This cross-frame stiffens a drone's fuselage behind the avionics bay; at its station the outside is an oval (exponent 2.3) 57.9 mm to each side, from z 84.9 to z 200.5, with a 1.5 mm wall that narrows aft. Inside, along the keel seam, runs a glass tape 20 mm wide that stands 0.21 mm off the wall with its glue. The frame holds the 20 mm wide, 3 mm thick tab of a radio shelf with its top at z 143, and the ends of two latch rails, 2 × 15 mm, which lean inward from about (±55, 146) to (±49, 160) and each bring up to 50 N. A tray tongue 44 mm wide with its underside at z 107 passes through with a controller 31 mm wide and 10 mm high on it, cables pass above the shelf and cooling air below the tray, and 150 frames a year must stand damp.

The loads are small, but the outline is awkward and many things pass through. A flat 3 mm birch plywood frame, laser cut and sealed against damp, gives every opening in one cut.

The outline follows the tighter of the fuselage's two sections over the frame's thickness, so it fits the narrowing wall. It comes within 0.12 mm of the wall at eight places, and scallops 0.22 mm deep between them hold the glue; the one at the keel also clears the tape.

A 72 × 28 mm window from z 107 to 135 lets the tongue rest on its lower edge and clears the controller. A second, 72 × 35 mm, passes the cables. The 14 mm bar between them holds the shelf's slot, cut 0.2 mm oversize. Notches open to the sides take the rail ends, so the rails can come in with the fuselage halves. A 44 × 10 mm slot at z 97 passes the air.

CAD program (build123d, mm):

```python
"""Hatch frame.

Drawn flat: x to the right, y up from the floor (the brief's z), z aft from the middle of its thickness.
The fuselage and the latches are worked out in the aircraft's axes: x aft from the nose tip, y to the right, z up.
"""

import functools
import math
from build123d import *

LEFT, RIGHT = -1, 1
SIDES = (LEFT, RIGHT)
SKIN, HULL_WALL = 1.0, 1.5
BOND = 0.12  # glue line of this frame where it comes nearest the wall
SEAM = 0.18  # glue line between two skins
BED, SCALLOP = 0.18, 0.22  # glue line of the latch rails; depth of the scallops in the frame's edge
PLY = 3
PLAY = 0.2  # tabs in slots, rail ends in notches
HULL = (  # x, half width, keel, crown
    (0, 0, 119, 119), (20, 31, 88, 151), (64, 53, 70, 177), (112, 65, 61, 192), (160, 72, 57, 202), (230, 77, 57, 211),
    (300, 78, 60, 217), (380, 78, 64, 221), (480, 78, 64, 221), (600, 71, 73, 215), (730, 60, 83, 203), (860, 49, 93, 190),
    (917, 43, 99, 185), (955, 36, 107, 180), (978, 31, 115, 178), (1000, 27, 122, 176), (1020, 25, 124, 174), (1045, 21, 128, 170))
HULL_FULLNESS = 2.3  # 2 would be an ellipse
HATCH_FRAME_X = 755
TAB = 20
TRAY_Z = 110
SHELF_Z = 143
LATCH_X, NOSE_LATCH_X, NOSE_LATCH_ANGLE = (362, 678), 241, 83
LATCH_BASE = -17
LATCH_SEAM = 20
LATCH_END = 28
RAIL_T = 2
RAIL_X = (-18, -3)
WING_LATCHES = (1, 2, 4, 5)
WING_X = 403
WING_Z = 185
CHORD = 232
NOSE_Z = 5


def sin(angle):
    return math.sin(math.radians(angle))


def cos(angle):
    return math.cos(math.radians(angle))


def steps(start, end, count):
    return [start + (end - start) * k / count for k in range(count + 1)]


@functools.cache
def faired(rows, at):
    """The values of a table at a station, on curves that pass through its rows and never overshoot them."""
    k = max(0, min(len(rows) - 2, sum(row[0] <= at for row in rows) - 1))
    span = rows[k + 1][0] - rows[k][0]
    t = (at - rows[k][0]) / span

    def slope(row, column):
        rates = [(rows[m + 1][column] - rows[m][column]) / (rows[m + 1][0] - rows[m][0]) for m in (row - 1, row) if 0 <= m < len(rows) - 1]
        return 2 * rates[0] * rates[-1] / (rates[0] + rates[-1]) if rates[0] * rates[-1] > 0 else 0

    return [blend(rows[k][c], rows[k + 1][c], span * slope(k, c), span * slope(k + 1, c), t) for c in range(1, len(rows[0]))]


def blend(a, b, rate_a, rate_b, t):
    return (1 + 2 * t) * (1 - t) ** 2 * a + t * (1 - t) ** 2 * rate_a + t * t * (3 - 2 * t) * b + t * t * (t - 1) * rate_b


@functools.cache
def round_nosed(rows):
    """A table keyed by the root of the distance from its tip, so that the nose comes out round."""
    return tuple((math.sqrt(row[0] - rows[0][0]), *row[1:]) for row in rows)


def oval(angle, fullness):
    """Across and up on a unit section, at an angle from its crown."""
    radius = (abs(cos(angle)) ** fullness + abs(sin(angle)) ** fullness) ** (-1 / fullness)
    return radius * sin(angle), radius * cos(angle)


def hull(x, angle):
    half, keel, crown = faired(round_nosed(HULL), math.sqrt(max(x, 0)))
    across, up = oval(angle, HULL_FULLNESS)
    return Vector(x, half * across, (keel + crown) / 2 + (crown - keel) / 2 * up)


def inward(surface, station, u):
    along = surface(station + 0.01, u) - surface(station - 0.01, u)
    return along.cross(surface(station, u + 1e-4) - surface(station, u - 1e-4)).normalized() * (-1 if surface is hull else 1)


def under(surface, station, u, depth):
    """The point that lies a depth under a surface, in the plane of a station."""
    if not depth:
        return surface(station, u)
    axis, at = (Vector(1, 0, 0), station - depth) if surface is hull else (Vector(0, 1, 0), station)
    for _ in range(4):
        point = surface(at, u) + inward(surface, at, u) * depth
        at += station - point.dot(axis)
    return point + axis * (station - point.dot(axis))


def line_of(surface, station, marks, depth=0, count=8):
    """A section's outline at a depth under the surface, one spline from each mark to the next."""
    edges = []
    for start, end in zip(marks, marks[1:]):
        points = [under(surface, station, u, depth) for u in steps(start, end, count)]
        nudge = (end - start) / count / 50
        ways = [(under(surface, station, u + k * 2 * nudge, depth) - under(surface, station, u + k * nudge, depth)) * 50 * k for u, k in ((start, 1), (end, -1))]
        edges.append(Edge.make_spline(points, ways, parameters=list(range(count + 1)), scale=False))
    return edges


def hull_angle(x, z):
    """The angle from the crown at which the fuselage's side has a height."""
    low, high = 0, 180
    for _ in range(30):
        middle = (low + high) / 2
        low, high = (middle, high) if hull(x, middle).Z > z else (low, middle)
    return low


def spot(place, *point):
    return (place * Pos(*point)).position


def way(place, *direction):
    return spot(place, *direction) - place.position


def flipped(place):
    """The same place on the other side of the aircraft, for a piece that is symmetric about its own XZ plane."""
    origin, x, z = (Vector(v.X, -v.Y, v.Z) for v in (place.position, way(place, 1, 0, 0), way(place, 0, 0, 1)))
    return Plane(origin, x_dir=x, z_dir=z).location


HALVES = {side: Pos(0, side * SEAM / 2, 0) for side in SIDES}
WING = Pos(WING_X, 0, WING_Z)
RIM = WING * Pos(0, 0, NOSE_Z) * Rot(0, math.degrees(math.atan2(NOSE_Z - SKIN, CHORD)), 0)  # parting of the centre wing and its fairing


def wing_latch_place(x):
    """A latch lies on a flat, a chord of the section, with its seam mark on the fairing's rim."""
    rim = spot(RIM, x - WING_X, 0, 0).Z
    above, below = (hull_angle(x, z) for z in (rim + 9, rim - 37))
    top, bottom = hull(x, above), hull(x, below)
    up = (top - bottom).normalized()
    lengthwise = hull(x + 1, (above + below) / 2) - hull(x - 1, (above + below) / 2)
    origin = top + up * ((rim - top.Z) / up.Z - LATCH_SEAM)
    return Plane(origin, x_dir=up, z_dir=up.cross(lengthwise)).location


def nose_latch_place():
    middle = (LATCH_END + LATCH_BASE) / 2
    crest = hull(NOSE_LATCH_X - middle, NOSE_LATCH_ANGLE)
    outward = -inward(hull, crest.X, NOSE_LATCH_ANGLE)
    forward = outward.cross(Vector(0, 0, -1)).normalized()
    return Plane(crest - forward * middle, x_dir=forward, z_dir=outward).location


RIGHT_LATCHES = [nose_latch_place(), *map(wing_latch_place, LATCH_X)]
LATCHES = [*map(flipped, RIGHT_LATCHES), *RIGHT_LATCHES]  # nose, front, rear: left, then right
LATCH_BASES = [HALVES[SIDES[k // 3]] * place for k, place in enumerate(LATCHES)]
BASE_WALLS = [HULL_WALL + 0.44, HULL_WALL + BED, HULL_WALL + BED] * 2


def oblong(x0, x1, y0, y1, radius=0):
    with BuildSketch() as shape:
        with Locations(((x0 + x1) / 2, (y0 + y1) / 2)):
            RectangleRounded(x1 - x0, y1 - y0, radius) if radius else Rectangle(x1 - x0, y1 - y0)
    return shape.sketch


def mortise(top, extra=0):
    """The slot for the tab of a floor whose top lies at a height."""
    return oblong(-(TAB + PLAY) / 2, (TAB + PLAY) / 2, top - PLY - PLAY / 2 - extra, top + PLAY / 2 + extra)


def hull_section(x, depth=HULL_WALL + BED, thick=PLY):
    """What fits inside the fuselage over a frame's whole thickness. It comes nearest the wall, a glue line away, in eight places; the scallops between them hold more glue."""
    middle, lines = Vector(x, 0, hull(x, 90).Z), [Wire(line_of(hull, x + k * thick / 2, (0, 90, 180), depth)) for k in SIDES]
    points = []
    for angle in steps(0, 180, 48):
        tight = min((line @ (angle / 180) for line in lines), key=lambda p: (p - middle).length)
        point = tight + (middle - tight).normalized() * SCALLOP * cos(4 * angle) ** 2
        points.append((point.Y + SEAM / 2 * sin(angle), point.Z))
    with BuildSketch() as section:
        with BuildLine():
            Spline(*points, tangents=((1, 0), (-1, 0)))
            mirror(about=Plane.YZ)
        make_face()
    return section.sketch


RAILS = [LATCH_BASES[k] * Pos(0, 0, -BASE_WALLS[k] - RAIL_T / 2) for k in WING_LATCHES]


def along_rail(k, x):
    """How far along the k-th latch rail of the right side a station lies."""
    return (x - RAILS[2 + k].position.X) / way(RAILS[2 + k], 0, 1, 0).X


def rail_notches(k, x):
    """For the ends of the k-th pair of latch rails, which come in from the sides."""
    (low, high), half = RAIL_X, RAIL_T / 2 + PLAY / 2 + abs(way(RAILS[2 + k], 0, 0, 1).X) * PLY / 2
    corners = [spot(RAILS[2 + k], up, along_rail(k, x), out) for up, out in ((low - PLAY / 2, -half), (high + PLAY / 2, -half), (high + PLAY / 2, half))]
    with BuildSketch() as notches:
        Polygon((100, corners[-1].Z), *[(corner.Y, corner.Z) for corner in corners[::-1]], (100, corners[0].Z), align=None)
        mirror(about=Plane.YZ)
    return notches.sketch


with BuildPart() as frame:
    with BuildSketch():
        add(hull_section(HATCH_FRAME_X, HULL_WALL + BOND))
        add([mortise(SHELF_Z), oblong(-36, 36, TRAY_Z - PLY, SHELF_Z - 8, 8), oblong(-36, 36, SHELF_Z + 6, 184, 16), rail_notches(1, HATCH_FRAME_X)], mode=Mode.SUBTRACT)
        with Locations((0, TRAY_Z - 13)):
            SlotOverall(44, 10, mode=Mode.SUBTRACT)
    extrude(amount=PLY / 2, both=True)

result = frame.part
```
